This tube is one axle housing of a 3 kg duct crawler, 300 a year. It hangs from a flat steel deck whose underside lies 20 mm above the tube's axis, and two upright dowels with 10.95 mm spigots place it, 28.5 mm each side of its middle. A gearmotor 37 mm across slides in from one end. Plugs close both ends, with flanges 92 mm apart; each has a 37.95 mm land 6.7 mm long, then a 37.25 mm body with a 1 mm O-ring in a 35.7 mm groove, to be squeezed by 20%. Two M3 screws hold each plug, 42 mm from the tube's middle. At the motor's end they sit 10° and 65° below horizontal; at the other, the plug turns from -6° to +25° from there, plus being upward, to set a chain. A wheel may push up with 150 N, 32.5 mm outside either end, in dust and damp.

The tube has to seal on two plugs, pass a motor and hang from the deck by a thin wall. Drawn S235 tube, 40 mm outside, is turned to 92 mm and welds readily to the deck. It is bored to 37.3 mm from end to end only after welding, because the heat pulls it out of round. That bore passes the motor with 0.15 mm a side and squeezes the O-ring by 0.2 mm.

The first 7 mm at each end open to 38 mm. The 37.7 mm ring then slides past the screw holes untouched, and a 30° ramp behind them squeezes it.

The motor's end has two round 3.2 mm holes. The other has two 3.4 mm slots, both cut from one direction, 28° below horizontal, so one set-up does both. The 1.35 mm wall is ample: 150 N at about 50 mm gives some 6 MPa in bending on the section through a dowel's hole. Powder coat keeps rust off the outside.

The model, in OpenSCAD:

```openscad
// Axle tube; z runs along its axis from the middle to the motor's end, y is up, to the deck, and x points inward, to the crawler's middle.

$fn = 96;
eps = 0.01;

CLEAR_3 = 3.4;  // clearance holes
TUBE_D = 40;
TUBE_L = 92;
TUBE_BORE = 37.3;  // bored from end to end after welding
TUBE_MOUTH = 38;  // wider than the O-ring, which passes the screw holes untouched
MOUTH_L = 7;
RAMP_L = (TUBE_MOUTH - TUBE_BORE) / 2 / tan(30);  // squeezes the O-ring behind the holes
RADIAL_ANGLES = [-10, -65];  // plug screws, facing inward and down
RADIAL_X = 42;
TENSION = [-6, 25];  // the idler plug turns so far in its slots: 0.7 off the chain's centres, or 3 on for 2.5% of wear
SLOT_MIDDLE = (RADIAL_ANGLES[0] + RADIAL_ANGLES[1] + TENSION[0] + TENSION[1]) / 2;
DOWEL_X = 28.5;
DOWEL_SPIGOT_HOLE = 11;
PLUG_SCREW_HOLE = 3.2;

// Turned shape, from the [diameter, z] corners of its half section.
module turned(points)
    rotate_extrude()
        polygon([for (p = points) [p[0] / 2, p[1]]]);

// A place on a round face about z, looking outward.
module radial(angle, r, z)
    rotate([0, 0, angle])
        translate([r, 0, z])
            rotate([0, 90, 0])
                children();

// Cuts a 2D outline inward through one wall of the tube.
module cut_wall()
    translate([0, 0, -TUBE_D / 4])
        linear_extrude(TUBE_D / 4 + eps)
            children();

// Where the round ends of an idler screw's slot lie, across the tube, seen from between both slots.
near = TUBE_MOUTH / 2 * sin(RADIAL_ANGLES[0] + TENSION[0] - SLOT_MIDDLE);
far = TUBE_D / 2 * sin(RADIAL_ANGLES[0] + TENSION[1] - SLOT_MIDDLE);

end = TUBE_L / 2;
half = [
    [TUBE_D, end],
    [2 * TUBE_MOUTH - TUBE_BORE, end],
    [TUBE_MOUTH, end - RAMP_L],
    [TUBE_MOUTH, end - MOUTH_L],
    [TUBE_BORE, end - MOUTH_L - RAMP_L]
];

difference() {
    turned(concat(half, [for (i = [len(half) - 1 : -1 : 0]) [half[i][0], -half[i][1]]]));

    for (z = [-DOWEL_X, DOWEL_X])
        radial(90, TUBE_D / 2, z)
            cut_wall() circle(d = DOWEL_SPIGOT_HOLE);

    for (a = RADIAL_ANGLES)
        radial(a, TUBE_D / 2, RADIAL_X)
            cut_wall() circle(d = PLUG_SCREW_HOLE);

    radial(SLOT_MIDDLE, TUBE_D / 2, -RADIAL_X)
        for (side = [-1, 1])
            cut_wall()
                hull()
                    for (y = [near, far])
                        translate([0, side * y]) circle(d = CLEAR_3);
}
```
